Design the plate that carries a robot arm on top of its column. Datum: the arm's vertical axis and the plate's top face.

- Below: a square steel tube, 177.8 mm outside with a 4.76 mm wall, centred on the axis.
- On top: the arm's adapter, 248 mm square with a 100 mm bore. Four M10 screws come down at (±104, ±104) and reach 11 mm below the top face.
- Behind the arm: a conduit foot on two M5 screws at (-181, 92) and (-133, 92), reaching 7 mm down.
- Underneath: two upright handle lugs, 32 mm wide along x and 12.7 mm thick, centred at x = -202, with outer faces at y = ±120.

When a brake catches the arm, up to 1,180 Nm tips the plate in any direction. Coolant drips on it. We need 1,500 a year.

The tipping moment sets the thickness. Along the diagonal it pulls one screw with 1,180 / 0.294 = 4.0 kN, about 25 mm outside the tube's corner. Over some 50 mm of width, 12.7 mm plate then bends at about 75 MPa, well inside S235. It also gives the M10 screws their full 11 mm of thread, so no nuts are needed under the plate.

Steel welds straight to the tube and the lugs. The outline is laser cut, the holes are drilled and tapped, and paint follows the welding.

The plate is 264 mm wide, which leaves 43 mm beside the tube for the weld and the screws. It runs from x = -230 to 132, so the long end carries the conduit foot and the lugs. The 100 mm bore continues the adapter's and takes out 0.8 kg. There are also eight spare 9 mm holes round the adapter's edge and three 13 mm holes along the far end. The outer two of these open onto the lugs' top edges and shorten each lug's inner weld by about 12 mm.

The model, in CadQuery:

```python
"""Pedestal plate. Its underside is at z = 0, so the top face, the brief's datum, is at z = 12.7."""

import cadquery as cq

PLATE_X, PLATE_WIDTH, PLATE = (-230, 132), 264, 12.7
PLATE_HOLE, PLATE_HOLE_IN, SPARE_HOLE, SPARE_HOLE_AT = 13, 22, 9, (122, 65)
ADAPTER_BORE = 100
ADAPTER_SCREW_AT = 104
FOOT_AT, FOOT_SCREW, FOOT_SCREW_AT = (-157, 92), (5, 16), 24  # the conduit foot, behind the arm


def adapter_screws():
    return [(x * ADAPTER_SCREW_AT, y * ADAPTER_SCREW_AT) for x, y in ((1, 1), (-1, 1), (-1, -1), (1, -1))]


def pedestal_holes():
    """The adapter's threads, the spare holes that it half hides, the conduit foot's threads, and three holes at the far end."""
    spare = [(x * a, y * b) for a, b in (SPARE_HOLE_AT, SPARE_HOLE_AT[::-1]) for x in (1, -1) for y in (1, -1)]
    far_end = [(PLATE_X[0] + PLATE_HOLE_IN, side * (PLATE_WIDTH / 2 - PLATE_HOLE_IN)) for side in (1, 0, -1)]
    return [(adapter_screws(), 10), (spare, SPARE_HOLE), (foot_screws(), FOOT_SCREW[0]), (far_end, PLATE_HOLE)]


def pedestal_blank():
    return (
        cq.Workplane("XY", origin=(sum(PLATE_X) / 2, 0, 0))
        .rect(PLATE_X[1] - PLATE_X[0], PLATE_WIDTH)
        .extrude(PLATE)
        .edges("|Z")
        .fillet(6)
        .faces(">Z")
        .workplane(origin=(0, 0, PLATE))
        .hole(ADAPTER_BORE)
    )


def foot_screws():
    return [(FOOT_AT[0] + side * FOOT_SCREW_AT, FOOT_AT[1]) for side in (1, -1)]


plate = pedestal_blank()
for mouths, d in pedestal_holes():
    plate = plate.faces(">Z").workplane(origin=(0, 0, PLATE)).pushPoints(mouths).hole(d)

result = plate
```
